- Holds a measuring rod up while its carriage is moved to the next cam lobe, and frees it again by part of a turn of a lever.
- Datum: the rod's axis. The rod is 19.985 mm in diameter, of polished C45 steel, not hardened, with a surface that must not be scored.
- The screw works in an M6 thread that starts 18 mm from the axis and ends 11.75 mm from it.
- Lever: 8 mm thick with a 7 mm bore, fixed to the screw at whatever angle suits the locked position. A rubber ring fills the 2.1 mm between lever and thread mouth.
- The rod pulls down with about 8 N.
- When free, the tip should stand about 0.1 mm off the rod.
- 100 a year.

Little force is needed. Gripping the rod between the tip and the guide opposite, at a friction of 0.15, takes 8 / 0.3 = 27 N. The risk is to the rod's surface. The screw is turned from heat-treated 42CrMo4, tough enough for its thread but harder than the rod, at about 300 HB against 200 HB: a bare steel tip could score the rod as it turns. So the steel ends 1 mm short of the tip, and a brass pin of 3 × 6 mm is pressed 5 mm deep into it, standing 1 mm proud, so that only brass touches the rod. The pin's hole is reamed 0.02 mm under size and runs 1 mm deeper than the pin. The pin's tip is flat; the steel behind it has a chamfer to start the thread.

The thread is 8.6 mm long, and the pin's tip stands 10 mm from the lever, which puts it 0.1 mm off the rod. At 1 mm pitch, 36° of turn closes that gap.

Behind a 4.6 mm thread relief comes a 7.03 mm seat, knurled for the lever. The lever goes on over the thread and is pressed home against a 9 × 2 mm head. Being round, the seat accepts any angle, so the fitter presses the lever on where the screw bites. Zinc plating protects the screw. The pin's hole is reamed and the pin pressed in after plating, so that the fit keeps its size and the brass stays bare.

The part in build123d (millimetres):

```python
"""Lock screw, without its brass pin. z = 0 is the pin's tip, 10.09 mm from the rod's axis when free; z runs outward to the head."""

from build123d import *

LEAD_IN = 0.5
PRESS = 0.03  # added to a shaft that is pressed in
PIN_PRESS = 0.02  # a pin is pressed into a hole reamed so much under size
BLOCK_W = 32
ROD_D = 20
ROD_PLAY = 0.015
LOCK_GAP = 0.1
LOCK_AIR = 2.1
LOCK_BOSS_H = 2
LEVER_T = 8
LEVER_BORE = 7
LOCK_THREAD, LOCK_HEAD_D, LOCK_HEAD_H, LOCK_RELIEF, LOCK_THREAD_END = 6, 9, 2, (4.6, 1.6), 0.4
LOCK_PIN_D, LOCK_PIN_IN, LOCK_PIN_PROUD, LOCK_PIN_ROOM = 3, 5, 1, 1  # only this brass pin touches the rod
UP = (0, 0, 1)


def turned(points, at=(0, 0, 0), along=UP, mode=Mode.ADD):
    """Revolves an outline of (diameter, height) about the line from at."""
    frame = Plane(origin=at, z_dir=along)
    with BuildSketch(Plane(origin=at, x_dir=frame.x_dir, z_dir=-frame.y_dir)) as section:
        Polygon(*[(d / 2, h) for d, h in points], align=None)
    revolve(section.sketch, Axis(at, along), mode=mode)


X_BOSS = BLOCK_W / 2 + LOCK_BOSS_H
X_LOCK_TIP = (ROD_D - ROD_PLAY) / 2 + LOCK_GAP
LOCK_NECK = X_BOSS + LOCK_AIR - X_LOCK_TIP
LOCK_THREAD_L = LOCK_NECK - LOCK_THREAD_END  # from the pin's tip to the thread's outer end
LOCK_SEAT = (LOCK_THREAD_L + LOCK_RELIEF[1], LOCK_NECK + LEVER_T)  # knurled; the lever is pressed on at the angle where the screw bites
LOCK_L = LOCK_SEAT[1] + LOCK_HEAD_H
LOCK_PIN_HOLE_D, LOCK_PIN_HOLE_END = LOCK_PIN_D - PIN_PRESS, LOCK_PIN_PROUD + LOCK_PIN_IN + LOCK_PIN_ROOM
LOCK_PIN_HOLE = [(0, LOCK_PIN_PROUD), (LOCK_PIN_HOLE_D, LOCK_PIN_PROUD), (LOCK_PIN_HOLE_D, LOCK_PIN_HOLE_END),
                 (0, LOCK_PIN_HOLE_END + 0.3 * LOCK_PIN_HOLE_D)]  # ends in the drill's point
LOCK_OUTLINE = [(0, LOCK_PIN_PROUD), (LOCK_THREAD - 1.4, LOCK_PIN_PROUD), (LOCK_THREAD, LOCK_PIN_PROUD + 0.7), (LOCK_THREAD, LOCK_THREAD_L), (LOCK_RELIEF[0], LOCK_THREAD_L), (LOCK_RELIEF[0], LOCK_SEAT[0]),
                (LOCK_THREAD, LOCK_SEAT[0]), (LEVER_BORE + PRESS, LOCK_SEAT[0] + LEAD_IN), (LEVER_BORE + PRESS, LOCK_SEAT[1]),
                (LOCK_HEAD_D, LOCK_SEAT[1]), (LOCK_HEAD_D, LOCK_L - LEAD_IN), (LOCK_HEAD_D - 1, LOCK_L), (0, LOCK_L)]

with BuildPart() as screw:
    turned(LOCK_OUTLINE)
    turned(LOCK_PIN_HOLE, mode=Mode.SUBTRACT)

result = screw.part
```
